The moving electrode of a vacuum capacitor hangs from this part, which keeps it centred to a few hundredths over a 20.5 mm stroke. Height 0 is its lower end, with the stroke at the bottom.

- Lower end: a copper spigot, 13.96 mm across and 6 mm high, brazed in.
- Guide: greased bronze, 18.00 mm bore, from 22.6 to 79.6 mm; it stays put while the part rises.
- Upper end: a nut with an M14 × 1 tail 17 mm long. Its flange sits at 79.6 mm and is set up or down by 0.5 mm.
- Inside: a 6 mm screw reaches down to 70 mm, and to 50 mm with the part raised.
- Outside, below the guide: a bellows full of air, which must breathe through the part even when it is raised.

The pull is up to 190 N. At 5 kV the electrode, whose lowest edge is 25 mm below the datum, is drawn sideways by 280 N for each mm off centre. Body at 125 °C, one million strokes, 2,000 pieces a year.

Stiffness and a close, lasting fit decide this part. It is a 304L tube, turned from both ends and ground centreless to 17.97 mm, for 0.03 mm of play in the guide. Over about 56 mm of contact, that play moves the electrode's lowest edge by at most 0.04 mm. Steel on bronze resists seizing, and two grooves for grease stay inside the guide over the whole stroke.

The 13 mm bore clears the screw. The thread is 19 mm deep, and the tube ends at 79.1 mm, so the nut can go down its 0.5 mm. The 14 mm socket is 7 mm deep, 1 mm more than the spigot, and nickel plated so that the filler wets it. Its wall is the weakest section: 190 N / 83 mm² = 2.3 MPa.

A 3 mm cross hole at 10 mm lets the bellows breathe. When raised it lies inside the guide, so the lowest 12 mm are turned down to 17.37 mm to keep an air path.

The model, in OpenSCAD:

```openscad
// Guide shaft.

$fn = 96;

EDGE = 0.3;  // broken edges
FOOT_H = 11.5;
CAN_H = 66;
CUP_H = 15.5;
CERAMIC_H = 24.5;
LIP_H = 1;
WALL = 1.5;
DECK_H = 3;
BASE_T = 2.5;
STRIP_H = 20;
OVERLAP = 18;
CARRIER_T = 2;
CUFF_L = 3;  // depth of the socket that the bellows' lower end is brazed in
GUIDE_BORE = 18;
SLIDE_PLAY = 0.03;
RIM_PROUD = 0.1;
SPIGOT_H = 2.5;
SHAFT_BORE = 13;
SHAFT_TAP = 19;
SOCKET_D = 14;
SOCKET_L = 7;
NECK_L = 12;
GREASE_UP = [28, 55];  // grooves for PFPE grease
GREASE_W = 2;
GREASE_D = 17.2;
VENT_D = 3;
VENT_UP = 10;
TAIL_D = 14;
NUT_SET = 0.5;  // the nut is set up or down by as much as this, in quarter turns
BASE_Z = FOOT_H + WALL + BASE_T;
CERAMIC_Z = FOOT_H + CUP_H;
CAN_Z = CERAMIC_Z + CERAMIC_H;
RING_Z = CAN_Z + CAN_H - LIP_H;
DECK_Z = RING_Z + DECK_H;
CARRIER_Z = BASE_Z + 2 * STRIP_H - OVERLAP;
BELLOWS_Z = CARRIER_Z + CARRIER_T;
CAP_Z = DECK_Z + RIM_PROUD;
NUT_Z = CAP_Z + SPIGOT_H;
SHAFT_Z = BELLOWS_Z + CUFF_L;
SHAFT_L = NUT_Z - NUT_SET - SHAFT_Z;
eps = 0.01;

// Half section of a bore on the axis.
module bore(d, z0, z1) {
    translate([-eps, z0])
        square([d / 2 + eps, z1 - z0]);
}

// Half section of the outside, with radius along x and height along y.
module outline() {
    r = (GUIDE_BORE - SLIDE_PLAY) / 2;
    polygon([
        [0, 0],
        [r - EDGE, 0],  // keeps the vent open inside the guide
        [r - EDGE, NECK_L],
        [r, NECK_L + EDGE],
        [r, SHAFT_L - EDGE],
        [r - EDGE, SHAFT_L],
        [0, SHAFT_L]
    ]);
}

module shaft() {
    difference() {
        rotate_extrude()
            difference() {
                outline();
                for (z = GREASE_UP)
                    translate([GREASE_D / 2, z])
                        square([GUIDE_BORE - GREASE_D, GREASE_W]);
                bore(SHAFT_BORE, -eps, SHAFT_L + eps);
                bore(SOCKET_D, -eps, SOCKET_L);
                bore(TAIL_D, SHAFT_L - SHAFT_TAP, SHAFT_L + eps);  // M14 x 1
            }
        translate([0, 0, VENT_UP])  // the bellows breathes through shaft and nut
            rotate([0, 90, 0])
                cylinder(d = VENT_D, h = GUIDE_BORE, center = true);
    }
}

shaft();
```
